- Bridges a robot's open forearm, carries two 60 mm servo motors and a cable bracket, and stiffens the forearm against twisting.
- Datum: elbow axis; x is negative toward the tool.
- Forearm: M5 threads at (-350, ±66.1), (-270, ±74.2), (-190, ±77.7), (-82, ±75.2). Its walls leave half widths of 74.3, 85.9 and 83.4 mm at x = -350, -190 and -82. Another plate ends at x = -368.
- Motors at (-187.3, -35) and (-188, 35), on sliding plates with ±5 mm of travel along x. Each plate has M5 screws at (±40, ±24) from its motor, and a tension block with M4 screws at (-67, ±11).
- Pulleys up to 58.1 mm across go down with the motors.
- Bracket: M5 at (-106, 0) and (-106, ±38); a leaning hand pulls each by about 330 N.
- A tension meter must reach the belts near (-312, ±47).
- 400 a year.

One flat plate does all this, so I cut it by laser from 7.94 mm aluminium 6061 and finish the small holes in a jig. The thickness gives M5 threads 1.6 diameters of depth, ample for 330 N, and no nuts are needed underneath.

To stiffen the forearm, the plate follows its walls, with 0.7 mm of gap at the tightest places, and is held by eight screws along both edges. It runs from x = -364 to -72, so the last pair ties it down beside the bracket.

Under each motor is a window 60 mm wide and 70 mm long. The width passes the 58.1 mm pulley, so motor and pulley go in as one unit. The extra 10 mm of length is the belt's tensioning travel.

Two 30 mm holes over the belts admit the tension meter. The other threads follow the sliding plates, tension blocks and bracket.

CAD program (build123d, mm):

```python
"""Motor deck. Carries both small motors and the hose bracket, and closes the body against twisting."""

import math
from build123d import *

FOREARM = 450
CLEAR = {3: 3.4, 4: 4.5, 5: 5.5, 6: 6.6, 8: 9, 10: 11}
MOTOR_PLATE_T = 7.94
NOSE_R, TAIL_X, TAIL_Y, TAIL_R, FLANK_R = 64, 45, 42, 35, 1400
BULKHEAD_X = -82
BELT_PITCH = 5
ROLL_BELT, LIFT_BELT = (34, 34, 140, 9), (54, 30, 148, 15)  # teeth on the quill's side, on the motor, on the belt; width
MOTOR_Y = 35  # roll and lift motor stand side by side, each outside the other's belt
DECK_X, DECK_IN, DECK_R, DECK_SCREW_X, DECK_SCREW_IN, DECK_WINDOW = (-364, -72), 8.5, 5, (-350, -270, -190, BULKHEAD_X), 16, 60
GAUGE_HOLES, GAUGE_HOLE_D = [(-312, y) for y in (-47, 47)], 30  # over each belt's outer span, for the tension meter
PLATE_L = 112
SLOT_TRAVEL = 10
PLATE_SLOTS = [(x, y) for x in (-40, 40) for y in (-24, 24)]
BLOCK_GAP = 6
BLOCK_L = 10
BLOCK_PITCH = 22
BRACKET_SCREWS = [(-106, y) for y in (-38, 0, 38)]


def belt_span(belt):
    """Distance between the pulleys of a belt."""
    r1, r2 = (n * BELT_PITCH / (2 * math.pi) for n in belt[:2])
    span = belt[2] * BELT_PITCH / 2
    for _ in range(30):
        a = math.asin((r1 - r2) / span)
        span = (belt[2] * BELT_PITCH - r1 * (math.pi + 2 * a) - r2 * (math.pi - 2 * a)) / (2 * math.cos(a))
    return span


def on_circle(pcd, angles):
    return [(pcd / 2 * math.cos(math.radians(a)), pcd / 2 * math.sin(math.radians(a))) for a in angles]


def shifted(points, dx, dy=0):
    return [(x + dx, y + dy) for x, y in points]


def flank_centre():
    """Centre of the arc of the forearm's +y flank, which touches the nose and the tail corner."""
    nose, tail = Vector(-FOREARM, 0), Vector(TAIL_X, TAIL_Y)
    a, b, span = FLANK_R - NOSE_R, FLANK_R - TAIL_R, (tail - nose).length
    along, way = (a * a - b * b + span * span) / (2 * span), (tail - nose).normalized()
    return nose + way * along + Vector(way.Y, -way.X) * math.sqrt(a * a - along * along)


def half_width(x):
    centre = flank_centre()
    return centre.Y + math.sqrt(FLANK_R ** 2 - (x - centre.X) ** 2)


def by_flanks(xs, inset):
    """Pairs of points, so far inside the forearm's outline."""
    return [(x, s * round(half_width(x) - inset, 1)) for x in xs for s in (-1, 1)]


ROLL_ANGLE, LIFT_ANGLE = (math.degrees(math.asin(y / belt_span(b))) for b, y in ((ROLL_BELT, -MOTOR_Y), (LIFT_BELT, MOTOR_Y)))
MOTORS = [shifted(on_circle(2 * belt_span(b), [a]), -FOREARM)[0] for b, a in ((ROLL_BELT, ROLL_ANGLE), (LIFT_BELT, LIFT_ANGLE))]  # roll, lift
BLOCK_X = -PLATE_L / 2 - BLOCK_GAP - BLOCK_L / 2  # from the motor
BLOCK_SCREWS = [(BLOCK_X, s * BLOCK_PITCH / 2) for s in (-1, 1)]
DECK_SCREWS = by_flanks(DECK_SCREW_X, DECK_SCREW_IN)
DOWN = (Align.CENTER, Align.CENTER, Align.MAX)


def above(z, points):
    """Places on a face that looks up: holes and screws go down from them."""
    return [Pos(x, y, z) for x, y in points]


def bore(places, d, depth):
    with Locations(*places):
        Cylinder(d / 2, depth, align=DOWN, mode=Mode.SUBTRACT)


def forearm_plan(inset=0, z=0):
    """Round nose, long convex flanks, square tail."""
    centre, nose, tail = flank_centre(), Vector(-FOREARM, 0), Vector(TAIL_X, TAIL_Y)
    a, b = (centre + (p - centre).normalized() * (FLANK_R - inset) for p in (nose, tail))
    back = TAIL_X + TAIL_R - inset
    with BuildSketch(Plane.XY.offset(z)) as plan:
        with BuildLine():
            ThreePointArc((a.X, a.Y), (nose.X - NOSE_R + inset, 0), (a.X, -a.Y))
            for s in (-1, 1):
                RadiusArc((a.X, s * a.Y), (b.X, s * b.Y), s * (FLANK_R - inset))
                RadiusArc((b.X, s * b.Y), (back, s * TAIL_Y), s * (TAIL_R - inset))
            Line((back, -TAIL_Y), (back, TAIL_Y))
        make_face()
    return plan.sketch


def plate_outline(front, back):
    """What fits between the forearm's walls, from x to x."""
    with BuildSketch() as outline:
        add(forearm_plan(DECK_IN))
        with Locations(((front + back) / 2, 0)):
            Rectangle(back - front, 4 * NOSE_R, mode=Mode.INTERSECT)
        fillet(outline.vertices().filter_by(lambda v: min(abs(v.X - front), abs(v.X - back)) < 0.01), DECK_R)
    return outline.sketch


def at_motors(points):
    return [p for motor in MOTORS for p in shifted(points, *motor)]


with BuildPart() as deck:
    with BuildSketch():
        add(plate_outline(*DECK_X))
        with Locations(*MOTORS):
            SlotCenterToCenter(SLOT_TRAVEL, DECK_WINDOW, mode=Mode.SUBTRACT)
        with Locations(*GAUGE_HOLES):
            Circle(GAUGE_HOLE_D / 2, mode=Mode.SUBTRACT)
    extrude(amount=MOTOR_PLATE_T)
    bore(above(MOTOR_PLATE_T, DECK_SCREWS), CLEAR[5], MOTOR_PLATE_T)
    bore(above(MOTOR_PLATE_T, at_motors(PLATE_SLOTS) + BRACKET_SCREWS), 5, MOTOR_PLATE_T)
    bore(above(MOTOR_PLATE_T, at_motors(BLOCK_SCREWS)), 4, MOTOR_PLATE_T)

result = deck.part
```
